A wire latch, C-shaped, turns on this pivot and slides 4 mm up and down together with it; the pivot also ties the latch's two eyes together so that they can't spread. All heights are in mm down from the upper eye's top: the eyes are 1.2 thick with 2.6 holes, the lower one ends at 160.5, and a 2.7 bore in the cassette's wall guides the pivot from 14 to 157.5. A spring of 3.1 inside diameter surrounds it above the bore. The wall's outer face is 3 from the axis, and the table lies at 175.5. Each eye presses sideways with 43 N when a full cassette is tipped, a finger pushes the top down with about 6 N, and the pivot must come out upward for service. It gets damp, at 15 to 60 °C; 600 are needed a year.

A slim, straight pivot with a stop at each end is made like a wheel spoke: straightened wire with a cold-formed head. At 2.5 mm it runs freely in the eyes, the bore and the spring.

The upper eye loads it 13.4 mm above the bore. There 43 × 13.4 = 576 N mm over 1.53 mm³ gives 380 MPa, so I use spring-temper 301 and passivate it.

The head is 4 mm wide and 0.8 mm thick. It rests on the upper eye, stays inside the wall's outer face and takes the finger. The lower end has a groove of 1.9 mm diameter, turned for a DIN 6799 clip, because a second head could not be taken off. The groove is 0.55 mm wide for a 0.5 mm clip and sits right under the lower eye. The shank is 162 mm long, so it stays 9.5 mm above the table when pressed. A small chamfer at its end helps it into the bore.

The part in build123d (millimetres):

```python
"""Latch rod. Its head stands on z = 0."""

from build123d import *

FOOT_H = 15
GROOVE_Z = 168.5
WIRE_D = 3
STROKE = 4  # until the latch's upper arm lands on the wall
DETENT_D = 3
LATCH_Z, EYE_TOP = FOOT_H + DETENT_D - WIRE_D / 2, GROOVE_Z + STROKE + WIRE_D  # lower arm's axis; upper arm's top
PIVOT_D = 2.5
HEAD_D = 4
HEAD_T = 0.8
CLIP_GROOVE = 1.9
CLIP_T = 0.5
CLIP_PLAY = 0.05
CLIP_LAND = 1
CLIP_Z = LATCH_Z - WIRE_D / 2 - CLIP_T
PIVOT_L = EYE_TOP - CLIP_Z + CLIP_LAND
STANDING = (Align.CENTER, Align.CENTER, Align.MIN)
HANGING = (Align.CENTER, Align.CENTER, Align.MAX)

with BuildPart() as rod:
    Cylinder(PIVOT_D / 2, PIVOT_L, align=HANGING)
    chamfer(rod.edges().sort_by(Axis.Z)[0], PIVOT_D / 10)
    Cylinder(HEAD_D / 2, HEAD_T, align=STANDING)
    with BuildSketch(Plane.XY.offset(CLIP_LAND - PIVOT_L)):
        Circle(PIVOT_D)
        Circle(CLIP_GROOVE / 2, mode=Mode.SUBTRACT)
    extrude(amount=CLIP_T + CLIP_PLAY, mode=Mode.SUBTRACT)

result = rod.part
```
